One gear of a servo's train, with a 3.00 mm bore, turns at up to 675 rpm on a fixed post, greased. The post stands on a moulded plastic boss 6 mm across, cut back on one side to 1.85 mm from the axis, with 5.1 mm of plastic below its top face before a pocket begins; measured up from that face, the gear's bore runs from 0.1 to 7.4 mm, and a 3.00 mm brass bush in the cover steadies the post from 7.5 mm up to a pocket floor at 12.0 mm. At stall the harder-loaded of the gear's two meshes pushes sideways with 280 N, centred 5.65 mm up, and 30,000 posts are needed a year.

The post must stay fast in plastic and be hard where a steel gear runs. A plain 3 mm pin would leave only 0.35 mm of wall where the boss is cut back, so the foot narrows to a 2 mm stub, 3.7 mm long. That leaves 0.85 mm there and keeps clear of the pocket. The stub is knurled to bite, and its shoulder stops the press at the boss's face.

Above the shoulder the post is 2.97 mm across, 0.03 mm under the gear's bore, and 11.6 mm long, so it enters the bush without touching the floor. If the bush took the whole push, 280 N × 1.85 mm over 2.57 mm³ would be 200 MPa, which the steel carries easily.

At this number the blank is cold headed from 16MnCr5 wire with almost no waste. It is then case-hardened against wear and ground on the running length. The chamfered top finds the bush when the cover goes on.

The model, in build123d:

```python
"""Gear post. Its stub is knurled; the knurl is drawn as its plain blank"""

from build123d import *

POST_Z = 42.3
POST_BORE = 3
RUNNING_PLAY = 0.03
SHAFT_TOP = 53.9
POST_D = POST_BORE - RUNNING_PLAY
POST_STUB_D, POST_STUB_L, POST_L = 2, 3.7, SHAFT_TOP - POST_Z
LEAD_IN = 0.3


def turned(outline, mode=Mode.ADD):
    """Revolves an outline of (radius, z) about the z axis."""
    with BuildSketch(Plane.XZ) as section:
        Polygon(*outline, align=None)
    revolve(section.sketch, Axis.Z, mode=mode)


stub, r = POST_STUB_D / 2, POST_D / 2
with BuildPart() as post:
    turned([(0, -POST_STUB_L), (stub - 0.2, -POST_STUB_L), (stub, 0.4 - POST_STUB_L), (stub, 0), (r, 0), (r, POST_L - LEAD_IN), (r - LEAD_IN, POST_L), (0, POST_L)])

result = post.part
```
